One hand lifts a 1.1 kg window cleaning robot by this cover, of which 50,000 are needed a year. From an origin on the glass, Z pointing away, two 144 mm cleaning discs at X = ±75.5 must meet a window frame first; the tray has lobes of 65.7 radius round X = ±73.5, a 114.4 waist, a wall up to Z = 33, and 6.1 mm screw seats at (±19.5, ±47, 56) and (±126, ±24.5, 44); a safety rope's eye at (−131, 0) rises to Z = 47. It also holds a crowned, round-ended panel, 168 x 73 x 2, topping out at (7.5, 0, 83), with 2.4 mm pegs at X = 32 and −42; a 21.5 mm light ring at X = 67, over a board screwed at Y = ±17.5, Z = 71; an infrared eye at X = 49; an M8 jack at X = −103.5, its lead leaving toward −X; and the battery's foam at (−66.5, 6, 68.3).

The cover must be gripped, locate everything on top and never touch the frame. I mould it in ABS with 2 mm walls. Its lobes have a radius of 68 mm, so it ends at X = ±141.5 while the discs reach ±147.5.

A scoop in each flank brings the grip down to about 100 mm across. Every contour narrows as it rises, so the scoops leave a straight-pull mould without slides.

The panel lies behind a bevel 3 mm deep, which guards its edge. One peg enters a round hole and the other a slot, so their spacing may vary.

Eight bosses, 5.8 mm at the tip, enter the tray's seats and take thread-forming screws from below, so none shows. Two hollow posts hold the battery down. Five gussets end 0.3 mm above the tray's wall, where they land if the cover is pressed. A groove 10.6 mm wide lets the lead run out flat.

CAD program (build123d, mm):

```python
"""Shell."""

import functools
import math
from build123d import *

WALL = 2
RIB = 1.2
DRAFT, PIN_DRAFT = 0.8, 0.6
LOBE_R, LOBE_X, WAIST = 68, 73.5, 119
WAIST_R = (LOBE_X**2 + (WAIST / 2) ** 2 - LOBE_R**2) / (2 * LOBE_R - WAIST)
BLEND_X = LOBE_X * WAIST_R / (WAIST_R + LOBE_R)
RIM_Z = 30  # all heights above the glass
DOME = [((0, 0), (0, 0)), ((0.1, 2), (0.1, 2)), ((0.4, 6), (0.4, 6)), ((1, 12), (0.8, 12)), ((2, 20), (1.5, 21)), ((4, 30), (3, 32)), ((7, 40), (5.5, 42)),
        ((10, 48), (12, 48)), ((14, 56), (23, 51)), ((19, 64), (33, 55.5)), ((26, 72), (41, 64)), ((33.5, 79), (47.5, 75)), ((42.5, 85), (52, 85)),
        ((50.5, 89), (54.5, 90.5)), ((57, 91.5), (58, 92.5)), ((63.5, 93.5), (64, 94)), ((71.5, 95.5), (72, 95.5)), ((85, 98), (85, 98)), ((100, 100), (100, 100))]
SCOOP_X, SCOOP_FULL, SCOOP_OUT = 4, 46, 88  # a scoop's middle; how far from there it keeps its depth, and where it has run out
SCOOP_PULL = 1.4  # keeps its crease straight where the rim flares; the crease is slightly rounded
BEVEL_END, BEVEL_SIDE, BEVEL_DEEP = 5, 3.3, 3
INLET_X, RECESS_L, RECESS_Z = -103.5, 50, 67.5
RECESS_W = 10.6
JACK_HOLE = 8.2
GUSSET_ANGLES, GUSSET_R = (-42, 0, 42), 58
PANEL_X = 7.5
PANEL_L = 168
PANEL_W = 73
PANEL_T = 2
SEAM = 0.2
GLUE = 0.1
PANEL_Z, CROWN_ALONG, CROWN_ACROSS = 83, 900, 500
PANEL_PEGS = [(32, 0), (-42, 0)]
PANEL_PEG_D = 2.4
PANEL_SLOT_L = 3.6
LIGHT_X = 67
LIGHT_D = 21.5
LIGHT_FLANGE_D = 26
LIGHT_SEAT_Z = 75
LIGHT_KEY = 2
EYE_X, EYE_D = 49, 6  # infrared window under the panel
TRAY_TOP = 33
WAIST_WELLS = [(x, y) for x in (-19.5, 19.5) for y in (-47, 47)]
END_WELLS = [(x, y) for x in (-126, 126) for y in (-24.5, 24.5)]  # a driver reaches them once the discs' snap-on rings are pulled off, cloths and all
WAIST_WELL_Z = 56
END_WELL_Z = 44
DECK_Z = 39
DECK_TOP = DECK_Z + WALL
BATTERY_AT = (-66.5, 6)
BATTERY_H = 21.5
BATTERY_POST_D = 12
FOAM_L = 40
FOAM_T = 4
FOAM_SQUEEZE = 1.1
BATTERY_Z = DECK_TOP + FOAM_T - FOAM_SQUEEZE
BOARD_T = 1.6
KEY_Z = 69.4
KEY_SCREWS = [(LIGHT_X, y) for y in (-17.5, 17.5)]
KEY_TOP = KEY_Z + BOARD_T
BOSS_D = 6
PILOT = 2.3
SMALL_BOSS_D, SMALL_PILOT, SMALL_DEEP = 4.8, 1.75, 5.6
UP = (Align.CENTER, Align.CENTER, Align.MIN)


def level(z):
    return Plane.XY.offset(z)


def pegs(spots, d, root, tip, mode=Mode.ADD, draft=DRAFT):
    """Drafted bosses or cored holes, d across at the tip and wider toward the root."""
    radii = (d / 2 + abs(tip - root) * math.tan(math.radians(draft)), d / 2)
    with Locations(*[(x, y, min(root, tip)) for x, y in spots]):
        Cone(*(radii if tip > root else radii[::-1]), abs(tip - root), align=UP, mode=mode)


def pilots(spots, mouth, floor):
    """Deep holes for thread-forming screws, which narrow from the mouth."""
    pegs(spots, PILOT - 2 * abs(floor - mouth) * math.tan(math.radians(PIN_DRAFT)), mouth, floor, Mode.SUBTRACT, PIN_DRAFT)


def rounds(spots, d, z0, z1, mode=Mode.ADD):
    """Plain cylinders or holes along Z."""
    with Locations(*[(x, y, z0) for x, y in spots]):
        Cylinder(d / 2, z1 - z0, align=UP, mode=mode)


WELLS = [(WAIST_WELLS, WAIST_WELL_Z), (END_WELLS, END_WELL_Z)]
HALVES = [Rot(0, 0, 0), Rot(0, 0, 180)]


def half_width(x, inset):
    if abs(x) < BLEND_X:
        return WAIST / 2 + WAIST_R - math.sqrt((WAIST_R + inset) ** 2 - x * x)
    return math.sqrt((LOBE_R - inset) ** 2 - (abs(x) - LOBE_X) ** 2)


def crown_z(x, y):
    return PANEL_Z - (x - PANEL_X) ** 2 / (2 * CROWN_ALONG) - y * y / (2 * CROWN_ACROSS)


def oval(middle, reach, radius, side):
    """Points round two half circles and the flanks between them."""
    end = [(reach + radius * math.sin(k * math.pi / 16), -radius * math.cos(k * math.pi / 16)) for k in range(16)]
    half = end + [(x, side(x)) for x in (reach * (1 - 2 * k / 11) for k in range(11))]
    half = half[8:] + [(-x, -y) for x, y in half[:8]]
    return [(middle + x, y) for x, y in half] + [(middle - x, -y) for x, y in half]


def bevel_line(share):
    """Points round the panel: 0 is the foot of the bevel and 1 its crest."""
    r = PANEL_W / 2 + SEAM + share * BEVEL_SIDE
    return oval(PANEL_X, PANEL_L / 2 + SEAM + share * BEVEL_END - r, r, lambda x: r)


def contour(points):
    return Wire([Edge.make_spline([Vector(p) for p in points], periodic=True, parameters=list(range(len(points) + 1)))])


def scoop_depth(x):
    """1 along the waist, fading to 0 on the lobes."""
    fade = (abs(x - SCOOP_X) - SCOOP_FULL) / (SCOOP_OUT - SCOOP_FULL)
    return (1 + math.cos(math.pi * min(max(fade, 0), 1))) / 2


def dome(inset):
    rim, crest = oval(0, LOBE_X, LOBE_R - inset, lambda x: half_width(x, inset)), BEVEL_DEEP - inset
    rows = []
    for lobe, scoop in DOME:
        rows.append([])
        for (a, b), (x, y) in zip(rim, bevel_line(1)):
            depth, flare = scoop_depth(a), abs(b) - WAIST / 2 + 2 * inset
            t, h = ((p + depth * (q - p)) / 100 for p, q in zip(lobe, scoop))
            pull = math.copysign(SCOOP_PULL * depth * t * (1 - t) * flare, b)
            rows[-1].append((a + t * (x - a), b + t * (y - b) - pull, RIM_Z + h * (crown_z(x, y) + crest - RIM_Z)))
    # inside the bevel the contours level out, so that a flat face closes them
    for share in (0, -1, -2, -3, -4, -4.7, -5):
        even = ((1 - share) / 6) ** 2
        rows.append([(x, y, crown_z(x, y) + even * (PANEL_Z - crown_z(x, y)) + crest + (1 - share) / 5) for x, y in bevel_line(share)])
    return Solid.make_loft([contour(row) for row in rows])


@functools.cache
def crown(drop):
    """All that lies under the panel's crowned face, lowered by drop."""
    top, half = PANEL_Z - drop, WAIST / 2
    edge = top - CROWN_ACROSS + math.sqrt(CROWN_ACROSS**2 - half**2)
    arc = Edge.make_three_point_arc((PANEL_X, -half, edge), (PANEL_X, 0, top), (PANEL_X, half, edge))
    sides = Wire.make_polygon([(PANEL_X, half, edge), (PANEL_X, half, RIM_Z), (PANEL_X, -half, RIM_Z), (PANEL_X, -half, edge)], close=False)
    axis = Axis((PANEL_X, 0, PANEL_Z - CROWN_ALONG), (0, 1, 0))
    return Solid.revolve(Face(Wire([arc, *sides.edges()])).rotate(axis, -8), 16, axis)


def panel_pocket(inset):
    foot = inset / 4
    bevel = lambda share: [(x, y, crown_z(x, y) + BEVEL_DEEP * share - inset) for x, y in bevel_line(share)]
    rows = [[(x, y, RECESS_Z) for x, y in bevel_line(foot - 0.1)], bevel(foot), bevel(1.6), [(x, y, PANEL_Z + 12) for x, y in bevel_line(2)]]
    return Solid.make_loft([contour(row) for row in rows], ruled=True).cut(crown(PANEL_T + GLUE + inset))


@functools.cache
def skin(inset):
    with BuildPart(mode=Mode.PRIVATE) as body:
        add(dome(inset))
        add(panel_pocket(inset), mode=Mode.SUBTRACT)
        with BuildSketch(level(RECESS_Z - inset)):
            with Locations((INLET_X - RECESS_L / 2, 0)):
                SlotCenterToCenter(RECESS_L, RECESS_W + 2 * inset)
        extrude(amount=PANEL_Z - RECESS_Z, taper=-1, mode=Mode.SUBTRACT)
    return body.part


with BuildPart() as inside:
    for spots, z in WELLS:
        pegs(spots, BOSS_D - 0.2, PANEL_Z, z)
        pilots(spots, z, PANEL_Z)
    pegs(KEY_SCREWS, SMALL_BOSS_D, PANEL_Z, KEY_TOP)
    pegs([(LIGHT_X, 0)], LIGHT_FLANGE_D - 1, PANEL_Z, LIGHT_SEAT_Z)
    rounds(KEY_SCREWS, SMALL_PILOT, KEY_Z, KEY_TOP + SMALL_DEEP, Mode.SUBTRACT)
    # hollow posts that hold the battery down
    posts = [(BATTERY_AT[0], BATTERY_AT[1] + y) for y in (-FOAM_L / 4, FOAM_L / 4)]
    foot = BATTERY_Z + BATTERY_H + FOAM_T - FOAM_SQUEEZE
    pegs(posts, BATTERY_POST_D, PANEL_Z, foot)
    pegs(posts, BATTERY_POST_D - 2 * RIB, foot, PANEL_Z, Mode.SUBTRACT)
    # gussets that stand over the tray's wall, but not over the rope's eye
    with BuildSketch(level(RECESS_Z)):
        with Locations(*[half * Pos(LOBE_X, 0) * Rot(0, 0, a) * Pos(GUSSET_R, 0) for half in HALVES for a in GUSSET_ANGLES if a or half is HALVES[0]]):
            Rectangle(LOBE_R - GUSSET_R, RIB + 0.7, align=(Align.MIN, Align.CENTER))
    extrude(amount=TRAY_TOP + 0.3 - RECESS_Z, taper=DRAFT)
with BuildPart() as hollow:
    add(skin(WALL))
    add(inside.part, mode=Mode.SUBTRACT)
with BuildPart() as shell:
    add(skin(0))
    add(hollow.part, mode=Mode.SUBTRACT)
    rounds([(INLET_X, 0)], JACK_HOLE, RECESS_Z - 2 * WALL, RECESS_Z + 1, Mode.SUBTRACT)
    pegs([(LIGHT_X, 0)], LIGHT_D + 0.2, LIGHT_SEAT_Z - 1, PANEL_Z, Mode.SUBTRACT)
    rounds([(EYE_X, 0)], EYE_D, KEY_Z, PANEL_Z, Mode.SUBTRACT)
    with BuildSketch(level(KEY_Z)):
        with Locations(PANEL_PEGS[0]):
            Circle(PANEL_PEG_D / 2 + 0.1)
        with Locations(PANEL_PEGS[1]):
            SlotOverall(PANEL_SLOT_L, PANEL_PEG_D + 0.2)
    extrude(amount=PANEL_Z - KEY_Z, mode=Mode.SUBTRACT)
    # keyway for the light ring
    with Locations((LIGHT_X - LIGHT_D / 2, 0, LIGHT_SEAT_Z)):
        Box(3 * LIGHT_KEY, LIGHT_KEY + 0.2, 2.6, mode=Mode.SUBTRACT)

result = shell.part
```
